Job: carry a robot's arm above its deck and turn with it. Datum: centre of the drive flange's top face, z up.

- Drive flange: M6 threads at (±12.5, ±12.5), a pilot 20 mm across and 5 high, and a 6 mm spring pin at (0, 17.5), standing 7 mm up.
- Cables rise through the pilot's 14 mm bore, then turn off to x = 13.6 above the turntable.
- Crossed-roller bearing, bore 45, from z 0 to 10; it does the centring.
- Lip seal for a 50 mm land, z 10.3 to 14.3.
- The deck's top is at z 14. A fixed ring on it, 61 to 66 mm across, reaches z 16.5 and keeps water off the seal.
- The shoulder's foot sits on top: M5 at (±33.5, ±28) and 6 mm dowels at (±41, 0).

The shoulder tips it with up to 90 N m; slewing peaks at 45 N m. Rain and grit; 40 a year.

Bearing seat and seal land must run true to each other, so this is a turned piece, in 6061. From below it steps from 45 mm in the bearing to a 50 mm land for the seal, then to a 100 mm flange that carries the shoulder. Aluminium would wear under a lip, so the land is polished and hard-anodised.

The flange's underside is at z 15, 1 mm over the deck. A groove from 59 to 68 mm across and 2 mm deep goes over the fixed ring with 0.5 mm above it, and the two make a labyrinth ahead of the seal.

The bearing centres the piece, so the pilot's bore is eased to 20.1 mm. Four M6 screws with sunk heads and the spring pin take the slewing torque. The flange is 8 mm thick, which gives the M5 threads and dowels their length. A 13 mm relief beside the bore lets the cables lean toward x = 13.6.

The part in CadQuery (millimetres):

```python
"""Turntable."""

import cadquery as cq

ROOF_Z = 139
DECK_T = 5
DECK_Z = ROOF_Z + DECK_T
PILOT_D = 20
OUTPUT_SCREWS, OUTPUT_HOLE, OUTPUT_HEAD = [(x, y) for x in (-12.5, 12.5) for y in (-12.5, 12.5)], 6.4, 10.8
TABLE_PIN_R = 17.5
TABLE_D = 100
TABLE_H = 23
TABLE_SUNK = 7
RING_BEARING = (45, 70, 10)
TABLE_Z = ROOF_Z + 1 - RING_BEARING[2]
DAM, DAM_SUNK, DAM_PLAY = (61, 66, 3), 0.5, 0.5  # keeps water on the deck off the seal, in a greased labyrinth under the turntable
TABLE_SCREWS, TABLE_DOWELS = [(x, y) for x in (-33.5, 33.5) for y in (-28, 28)], [(-41, 0), (41, 0)]
DOWEL_TIGHT = 5.97
SPRING_PIN_HOLE = 6.05
TABLE_PIN_L = 14

r, z = RING_BEARING[0] / 2, RING_BEARING[2]
bore = (PILOT_D + 0.1) / 2  # its bearing centres it; the play takes up any offset between the drive flange's pilot and the bearing
rim, under = TABLE_D / 2, TABLE_H - 8

body = (
    cq.Workplane("XZ")
    .polyline([
        (bore + 0.3, 0), (r - 0.5, 0), (r, 0.5), (r, z),
        (24.5, z), (25, z + 0.5), (25, under),
        (rim - 0.5, under), (rim, under + 0.5),
        (rim, TABLE_H - 1), (rim - 1, TABLE_H),
        (bore, TABLE_H), (bore, 0.3),
    ])
    .close()
    .revolve(360, (0, 0, 0), (0, 1, 0))
)

dam_groove = (
    cq.Workplane("XY", origin=(0, 0, DECK_Z - TABLE_Z))
    .circle(DAM[1] / 2 + 1)
    .circle(DAM[0] / 2 - 1)
    .extrude(DAM[2] - DAM_SUNK + DAM_PLAY)
)
pin_hole = (
    cq.Workplane("XY")
    .center(0, TABLE_PIN_R)
    .circle(SPRING_PIN_HOLE / 2)
    .extrude(TABLE_PIN_L / 2 + 0.5)
)

result = (
    body.cut(dam_groove)
    .cut(pin_hole)
    .copyWorkplane(cq.Workplane("XY", origin=(0, 0, TABLE_H)))
    .pushPoints(OUTPUT_SCREWS)
    .cboreHole(OUTPUT_HOLE, OUTPUT_HEAD, TABLE_SUNK)
    .pushPoints([(PILOT_D / 2, 0)])
    .hole(13, 14)
    .pushPoints(TABLE_SCREWS)
    .hole(5)
    .pushPoints(TABLE_DOWELS)
    .hole(DOWEL_TIGHT)
)
```
